Inside an electric motor, the drive-end ball bearing must be held in its seat so that it fixes the shaft along the axis. This part closes the seat from the inner side. Datum: the bearing's inner side face, z = 0, with z pointing into the motor.
- Bearing: 72 mm outside. Only its outer ring may be touched, outside a diameter of 62 mm.
- Hub round the bearing: its face lies at z = -0.2 mm.
- Screws: two M5, opposite each other at radius 45 mm, come through the hub from outside and end at z = 10 mm.
- Shaft: a 42 mm collar turns in the middle.
- Room: radius 53 mm inside the winding head; the rotor's vanes begin at z = 24 mm.
- Load: 600 N of shaft thrust towards +z.
- Yearly need: 30,000.

The part has to press on the bearing's outer ring and on nothing else, and pass 600 N of thrust to two screws. It is die-cast in aluminium A380. The relief, the bore and the leads for the threads all come out of the die, so only the two M5 threads are cut.

The body is a ring 84 mm across and 7 mm thick. Its face is set back 1.5 mm inside a diameter of 62 mm, which keeps it off the turning inner ring. Outside that it bears on the outer ring. Since the hub lies 0.2 mm lower, the screws clamp the bearing before the cap can touch the hub.

The bore is 44 mm at its narrowest and leaves 1 mm round the collar.

Two lobes reach out to radius 51 mm for the screws. Each screw takes 300 N of the thrust. The lobes are 10 mm thick, which gives the M5 threads two diameters of length in the soft metal and ends level with the screws.

The part in CadQuery (millimetres):

```python
"""Bearing cap."""

import cadquery as cq

CAP_SCREWS_R = 45
CAP_R, CAP_T, CAP_BOSS = 42, 7, 10
RING_RELIEF_R = 31
RING_RELIEF = 1.5
COLLAR_D = 42


def cap_casting():
    bore = COLLAR_D / 2 + 1
    cap = (
        cq.Workplane("XZ")
        .polyline([
            (bore, RING_RELIEF),
            (RING_RELIEF_R - 0.5, RING_RELIEF),
            (RING_RELIEF_R, 0),
            (CAP_R, 0),
            (CAP_R - 0.3, CAP_T),
            (bore + 0.4, CAP_T),
        ])
        .close()
        .revolve(360, (0, 0, 0), (0, 1, 0))
        .faces(">Z")
        .edges(cq.selectors.RadiusNthSelector(-1))
        .fillet(1.5)
    )
    bosses = (
        cq.Workplane("XY")
        .pushPoints([(CAP_SCREWS_R - 2, 0), (2 - CAP_SCREWS_R, 0)])
        .slot2D(16, 12)
        .extrude(CAP_BOSS, taper=3)
    )
    return cap.union(bosses)


cap = (
    cap_casting()
    .copyWorkplane(cq.Workplane("XY", origin=(0, 0, CAP_BOSS)))
    .pushPoints([(CAP_SCREWS_R, 0), (-CAP_SCREWS_R, 0)])
    .hole(5)
)

result = cap
```
